Design the piece that carries an 8 inch propeller on a quadcopter's motor. Heights are from the top of the motor's bell, on which it stands.

- Shaft: 2.99 mm, hardened, ending at 5.5 mm. It has a flat, 1 mm from the axis, from 1.4 to 4.6 mm.
- Propeller: hub 6 mm thick and 13 mm across, with a 5.1 mm bore. It must be centred on a plain surface, not on a thread.
- It is clamped by a 1 mm washer and an M5 lock nut 6.2 mm high, which must be fully engaged.
- Torque up to 0.09 N m, lift up to 5 N, speed up to 7,800 rpm. Now and then a blade strikes something.
- Users change propellers with hand tools.
- 1,200 a year.

The propeller has to run true, so socket, seat and stud are turned on one axis. The material is 7075-T6, whose strength suits a short thread and the odd blade strike.

A neck of 8 mm stands on the bell. Its socket is reamed to 3.01 mm, 0.02 mm over the shaft, and is 6.3 mm deep, so the shaft's end stays 0.8 mm off the bottom and the neck really sits on the bell. An M2.5 set screw enters at 3 mm, in the middle of the shaft's flat. The wall gives it 2.5 mm of thread, and a screw 3 mm long ends flush with the neck.

The seat is a flange, 11 mm across and 1.5 mm thick, with its face at 8 mm. Above it the 5 mm stud stays plain for 5 mm, which centres the hub. The thread starts just inside the hub, so the nut can clamp. The stud is 14 mm long: hub, washer and nut take 13.2 mm.

A round neck would give a spanner no hold. A new M5 lock nut can take over 1 N m to run down, more than ten times the motor's peak torque, and all of that would pass through the set screw and the 3 mm shaft. So the neck has two flats, 7 mm across and parallel to the set screw, over its full 6.5 mm of height; they leave 2 mm of wall beside the socket. A 7 mm spanner holds the neck there while the nut is turned.

CAD program (build123d, mm):

```python
"""Propeller adapter. The top of the motor's bell lies at z = 19 (MOTOR_H), and the stud points up."""

from build123d import *

M5 = 5
MOTOR_H = 19
LEAD_IN = 0.3
SET_SCREW_Z = 22
SET_SCREW_D = 2.5
ADAPTER_D, ADAPTER_BORE, ADAPTER_DEPTH, SEAT_D, SEAT_T, SEAT_Z = 8, 3.01, 6.3, 11, 1.5, 27
ADAPTER_FLATS = 7  # across the neck, for the spanner that holds it against the nut
STUD_TOP = 41


def half_section(points):
    """The half section of a round piece, from (radius, height) corners."""
    with BuildSketch(Plane.XZ) as section:
        Polygon(*points, align=None)
    return section.sketch


bore, nose = ADAPTER_BORE / 2, 2 * LEAD_IN
section = half_section([
    (bore + LEAD_IN, MOTOR_H), (ADAPTER_D / 2, MOTOR_H), (ADAPTER_D / 2, SEAT_Z - SEAT_T), (SEAT_D / 2, SEAT_Z - SEAT_T), (SEAT_D / 2, SEAT_Z),
    (M5 / 2, SEAT_Z), (M5 / 2, STUD_TOP - nose), (M5 / 2 - nose, STUD_TOP), (0, STUD_TOP),
    (0, MOTOR_H + ADAPTER_DEPTH), (bore, MOTOR_H + ADAPTER_DEPTH), (bore, MOTOR_H + LEAD_IN)])
with BuildPart() as adapter:
    revolve(section, Axis.Z)
    with BuildSketch(Plane.YZ):
        with Locations((0, SET_SCREW_Z)):
            Circle(SET_SCREW_D / 2)
    extrude(amount=ADAPTER_D, mode=Mode.SUBTRACT)
    with BuildSketch(Plane.XY.offset(MOTOR_H)):  # the flats lie parallel to the set screw and end under the flange
        Rectangle(2 * ADAPTER_D, 2 * ADAPTER_D)
        Rectangle(2 * ADAPTER_D, ADAPTER_FLATS, mode=Mode.SUBTRACT)
    extrude(amount=SEAT_Z - SEAT_T - MOTOR_H, mode=Mode.SUBTRACT)

result = adapter.part
```
